Design the lining of a delivery robot's cargo space. It holds a shopping basket of 450 x 310 mm at the rim and 15 kg in all, and keeps spilt milk and rain off the electronics below. Datum: top face of the 20 mm frame rail round the hold, the robot's centre plane, and the centre line of the rail's rear run, with y forward.

- The rail's side runs are centred at x = ±210; its rear corners have an inner radius of 50 mm. It is open at the front: no run crosses under the lining's rim there.
- M4 inserts in the rail's top: x = ±210, y = 162 and 462.
- Two frame tubes below, centred at x = ±140, have their tops at z = -230, with 10 mm foam pads on them.
- The lid's opening is 382 x 532 mm, centred at y = 283. Its flange closes at z = 8.5 on an 8 x 8 mm hollow seal that lies on the lining's rim.
- The lock's body begins at y = 571. Its bolt stands out to y = 558, with its underside at z = 20; the release key draws it back by 12 mm.
- It lifts out for service. 20 a year.

A watertight pan of this size at 20 a year suits vacuum forming: one cheap tool, no seams. ABS is tough when a basket is dropped in, and the lid keeps the sun off.

The mouth equals the lid's opening, 382 x 532 mm. The walls lean in 3 degrees to leave the tool, which still gives 359 x 509 mm at the floor. Corners of 46 mm and a 14 mm floor radius spare the sheet where it thins most, and wipe clean.

The pan has 2.75 times the area of its mouth, so from 3 mm sheet its walls and floor would come out 1.1 mm thick on average, and thinner in the floor's corners. The sheet is therefore 6 mm, drawn into a hollow tool with a wooden plug to push it down: that leaves 2.2 mm on average. The model has this average throughout; the real floor's corners are thinner. The rim's top is then milled down to 3 mm, for the seal.

A 3 mm rim lies on the rail at the sides and the rear. Under the lid's flange that leaves 5.5 mm, which squeezes the 8 mm seal by about a third. At the front the rim is only 12 mm wide: enough for the seal, and 10 mm short of the lock's body. The lock's bolt reaches 3 mm over the rim's edge, so it must be held back with the release key while the lining is lifted past it; that leaves 9 mm.

The floor's underside hangs 7.4 mm above the tubes, so the foam pads are pressed and share the load with the rim. The four screw holes are 5.5 mm for M4, because ABS grows more than the frame.

The model, in CadQuery:

```python
"""Tub. The origin is on the ground under the middle of the drive axle; the brief's datum lies at y = -662, z = 512."""

import math
import cadquery as cq

SIDES = (1, -1)  # right, left
CLEAR = {2.2: 2.6, 2.9: 3.2, 3: 3.4, 4: 4.5, 4.2: 4.5, 5: 5.5, 6: 6.6}  # clearance holes
SKIN = 3  # the rim, milled down from the 6 mm sheet
WALL = 2.2  # walls and floor, on average: the sheet is drawn to 2.75 times its area
TUBE = 20
HALF = TUBE / 2
STRINGER_Z = 272
TOP_Z = 502
POST_X = 210
TUB_SCREW_YS = (-500, -200)
HOLD_Y, HOLD_DRAFT, HOLD_FILLET = -379, 3, 14
RIM_Z = TOP_Z + HALF
RIM_X, RIM_REAR, RIM_FRONT, RIM_R = 218, -668, -101, 66
MOUTH = (382, 532)
MOUTH_R = 46
TUB_GAP = 7.4


def mouth_outline(grow):
    return (
        cq.Sketch()
        .rect(MOUTH[0] + 2 * grow, MOUTH[1] + 2 * grow)
        .vertices()
        .fillet(MOUTH_R + grow)
    )


def tub_form(out):
    """The room of the hold, grown by out."""
    floor = STRINGER_Z + HALF + TUB_GAP + WALL
    depth = RIM_Z + SKIN - floor + out
    inset = depth * math.tan(math.radians(HOLD_DRAFT))
    return (
        cq.Workplane("XY", origin=(0, HOLD_Y, RIM_Z + SKIN))
        .placeSketch(
            mouth_outline(out),
            mouth_outline(out - inset).moved(cq.Location(cq.Vector(0, 0, -depth))),
        )
        .loft()
        .faces("<Z")
        .edges()
        .fillet(HOLD_FILLET + out)
    )


TUB_SCREWS = [(s * POST_X, y) for s in SIDES for y in TUB_SCREW_YS]

rim = (
    cq.Workplane("XY", origin=(0, (RIM_REAR + RIM_FRONT) / 2, RIM_Z))
    .rect(2 * RIM_X, RIM_FRONT - RIM_REAR)
    .extrude(SKIN)
    .edges("|Z")
    .fillet(RIM_R)
)

screw_holes = (
    cq.Workplane("XY", origin=(0, 0, RIM_Z))
    .pushPoints(TUB_SCREWS)
    .circle(CLEAR[5] / 2)
    .extrude(SKIN)
)

# the edge where the wall meets the underside of the rim
under_rim = cq.selectors.BoxSelector(
    (-RIM_X + 1, RIM_REAR + 1, RIM_Z - 1),
    (RIM_X - 1, RIM_FRONT - 1, RIM_Z + 1),
    boundingbox=True,
)

result = (
    tub_form(WALL)
    .union(rim)
    .edges(under_rim)
    .fillet(1.5)
    .cut(tub_form(0))
    .cut(screw_holes)
)
```
